A key in a cabinet's door handle must stop the handle from turning. This small bolt does it, by sliding out of the handle's round neck into the fixed cup round it.

- The neck is 26 in diameter and the cup's bore 27. At the bolt's height the cup is about 35 across outside; the bolt may not come through.
- The lock cylinder lies on the neck's axis. An eccentric pin on its end, 3 in diameter and 2 off the axis, makes half a turn. Its tip ends 0.5 above the bolt's centre line.
- Unlocked, the bolt lies wholly within the neck.
- Load: 200 N on the end of the handle, 130 from its axis.
- Splashed water runs through the cup. No grease can be renewed.
- 300 a year.

Half a turn of a pin 2 mm off the axis gives 4 mm of travel. The bolt's tip rests 12.5 mm from the axis, just inside the neck, and moves out to 16.5. That puts 3 mm of it into the cup and stops short of the outside.

The handle's 26 N m act at a radius of about 13.25, so the bolt is sheared by 1.96 kN. On a 6 mm round that is 69 MPa, which stainless steel bears well. It also stands the water without a coating that sliding would wear off.

The bolt is sawn from bright bar, 19.5 long. One slot, 3.1 wide, is milled across it down to the centre line. The pin pushes on its sides, with 0.1 of play, and slides along it as it swings. The slot stays inside the neck, away from the plane of shear.

The model, in FreeCAD:

```python
"""Lock bolt. Slides across the handle's neck, toward -y, into the cup. It stands unlocked, with the neck's axis on z."""

import FreeCAD as App
import Part
from FreeCAD import Vector

KEY_PIN = 3
KEY_THROW = 2
LOCK_BOLT = 6
LOCK_BOLT_Y = (-12.5, 7)

bolt = Part.makeCylinder(
    LOCK_BOLT / 2,
    LOCK_BOLT_Y[1] - LOCK_BOLT_Y[0],
    Vector(0, LOCK_BOLT_Y[0], 0),
    Vector(0, 1, 0),
)

# The notch is wider than the bolt, so it runs out cleanly on both sides
notch_width = 2 * LOCK_BOLT
notch_length = KEY_PIN + 0.1
notch = Part.makeBox(
    notch_width,
    notch_length,
    LOCK_BOLT,
    Vector(-notch_width / 2, KEY_THROW - notch_length / 2, 0),
)

result = bolt.cut(notch)
Part.show(result)
```
